Background: in a wind-up toy, this shaft carries the hand's torque from a key at either end to the mainspring's hub.

Positions are along the shaft from the frame's middle plane, near side positive.

- Spring hub: square bore of 2.54 mm, from −8.0 to 3.8. It must turn with the shaft and not slide along it. At the near end only 0.6 mm is free beyond it.
- Pawl plate: square bore of 2.44 mm from 4.4 to 6.0, then 2.54 mm to 8.0; pushed on from the near end.
- Keys: a socket of half-hard 0.9 mm steel sheet, folded round a 2.5 mm square, from 28.1 to 35.1 on each side. A punch can press in a band 2.3 mm wide that ends at 32.1, and another at the socket's outer end. The keys stand a quarter turn apart and must not pull off.
- Torque: 68 N mm from one key.
- 60,000 a year.

Every neighbour drives through a square, so the cheapest shaft is hard-drawn square bar, 2.5 mm with 0.5 mm corners, sawn to 68 mm. In 304 it needs no plating. The ends are chamfered 0.2 mm to enter the bores.

Each end has a notch 0.25 mm deep across one face, from 26.8 to 32.1 mm, and the two notches are a quarter turn apart. The socket's inner band is pressed into the notch and stops at its outer end, so the key can't pull off. The shaft ends at 34 mm, so the second band closes beyond it and stops the key from moving inward.

The hub is held between lugs staked up from two opposite faces at each of its ends. They are 0.3 mm high and 0.35 mm long, which fits the 0.6 mm of room. At the notch, the weakest section, 68 N mm gives about 25 MPa in shear.

CAD program (FreeCAD, mm):

```python
"""Arbor."""

import FreeCAD as App
import Part
from FreeCAD import Vector

LEAD_IN = 0.2
ARBOR_SQUARE, ARBOR_R, ARBOR_L = 2.5, 0.5, 68
KEY_NOTCH, KEY_NOTCH_DEPTH = (26.8, 32.1), 0.25  # across one face at each end, for the key's crimp
STAKE_W, STAKE_H, STAKE_L = 1.2, 0.3, 0.35  # lugs that hold the spring hub at both ends
JOURNAL_END = 8.0
STAKE_RECESS_H = 0.6
PAWL_Z = (4.4, 6.2)

ARBOR_FACE = ARBOR_SQUARE / 2
STAKE_FLOOR = PAWL_Z[0] - STAKE_RECESS_H
NOTCH_TURNS = (0, 180)  # near and far end, a quarter turn apart
staked = True


def stakes(height, start):
    prisms = []
    for z, side in ((STAKE_FLOOR, 1), (-JOURNAL_END, -1)):
        foot = z + side * start
        for face in (1, -1):
            points = [Vector(face * (ARBOR_FACE + r), -STAKE_W / 2, foot + side * h)
                      for r, h in ((0, 0), (height, 0), (0, STAKE_L + start))]
            profile = Part.Face(Part.makePolygon(points + points[:1]))
            prisms.append(profile.extrude(Vector(0, STAKE_W, 0)))
    return prisms


arbor = Part.makeBox(ARBOR_SQUARE, ARBOR_SQUARE, ARBOR_L, Vector(-ARBOR_FACE, -ARBOR_FACE, -ARBOR_L / 2))
arbor = arbor.makeFillet(ARBOR_R, [e for e in arbor.Edges if abs(e.CenterOfMass.z) < 1e-6])
ends = [e for e in arbor.Edges if abs(abs(e.CenterOfMass.z) - ARBOR_L / 2) < 1e-6]
arbor = arbor.makeChamfer(LEAD_IN, ends)

notch = Part.makeBox(2 * ARBOR_SQUARE, ARBOR_FACE, KEY_NOTCH[1] - KEY_NOTCH[0],
                     Vector(-ARBOR_SQUARE, ARBOR_FACE - KEY_NOTCH_DEPTH, KEY_NOTCH[0]))
arbor = arbor.cut([notch.rotated(Vector(0, 0, 0), Vector(1, 1, 0), turn) for turn in NOTCH_TURNS])

if staked:  # each lug is ploughed up out of the dent behind it
    arbor = arbor.fuse(stakes(STAKE_H, 0)).removeSplitter()
    arbor = arbor.cut(stakes(-STAKE_H / 2, STAKE_L))

result = arbor.removeSplitter()
Part.show(result)
```
